Please design the seat for the bearing on which a spraying head turns. Datum: the turning axis, on top of a 6 mm steel bracket plate.

The double-row bearing, 35 outside and 15.9 high, stands on the plate over a 26 mm hole. Your part must centre it and keep it from lifting. M5 x 20 screws come up through the plate at x ±15, y ±26. The plate ends at x 25.

Above, a 20 mm journal rises out of the bearing to a flange that turns with the head. The heads of the flange's screws sweep round at height 19.1, 30 mm from the axis.

A branch can push the head with 200 N, 142 mm above the plate. Rain and spray run over everything. 80 a year.

A ring that drops over the bearing does both jobs. Its seat is 34.99 mm, a light press on the outer ring, and 15.9 mm deep, so the bearing sits between plate and lip. The lip is 2.1 mm thick with a 31 mm bore: it covers 2 mm of the outer ring and clears the 20 mm journal.

The height is 18 mm, which leaves 1.1 mm under the sweeping screw heads. The screws reach 14 mm into M5 threads that go right through. The outside is 72 mm, for 3.5 mm of metal outside the threads.

The branch's push makes 28 N m. Tipping about the plate's edge, 40 mm from the rear screws, it loads each of those with about 330 N, little for an M5.

The ring is turned from 6061-T6, with face and seat cut in one chucking so that they are square. It is then drilled and tapped, and stays bare.

The model, in build123d:

```python
"""Pan housing. Its lip holds the bearing down on the bracket."""

from build123d import *

BALL_FIT = 0.01  # interference at ball bearings (M7, k5)
PAN_BEARING = (15, 35, 15.9)
PAN_HOUSING_D, PAN_HOUSING_H, PAN_SCREWS = 72, 18, [(x, y) for x in (-15, 15) for y in (-26, 26)]


def drill(plane, points, d, depth=None):
    with Locations(plane), Locations(*points):
        Hole(d / 2, depth)


def stepped(start, outside, inside=None, edge=0.5):
    """Half section of a turned piece from z = start: (diameter, z where it ends) outside and inside, outer corners chamfered."""

    def chain(steps):
        return [Vector(d / 2, z) for (d, end), begin in zip(steps, [start] + [s[1] for s in steps]) for z in (begin, end)]

    corners, points = chain(outside) + chain(inside or [(0, outside[-1][1])])[::-1], []
    for before, corner, after in zip(corners[-1:] + corners, corners, corners[1:] + corners[:1]):
        a, b = before - corner, after - corner
        broken = corner.X > 0 and b.cross(a).Z > 0 and min(a.length, b.length) > 2 * edge > 0
        points += [corner + a.normalized() * edge, corner + b.normalized() * edge] if broken else [corner]
    with BuildSketch(Plane.XZ) as section:
        Polygon(*points, align=None)
    return section.sketch


_, seat, width = PAN_BEARING
with BuildPart() as housing:
    revolve(stepped(0, [(PAN_HOUSING_D, PAN_HOUSING_H)], [(seat - BALL_FIT, width), (seat - 4, PAN_HOUSING_H)]), axis=Axis.Z)
    drill(Plane.XY, PAN_SCREWS, 5)

result = housing.part
```
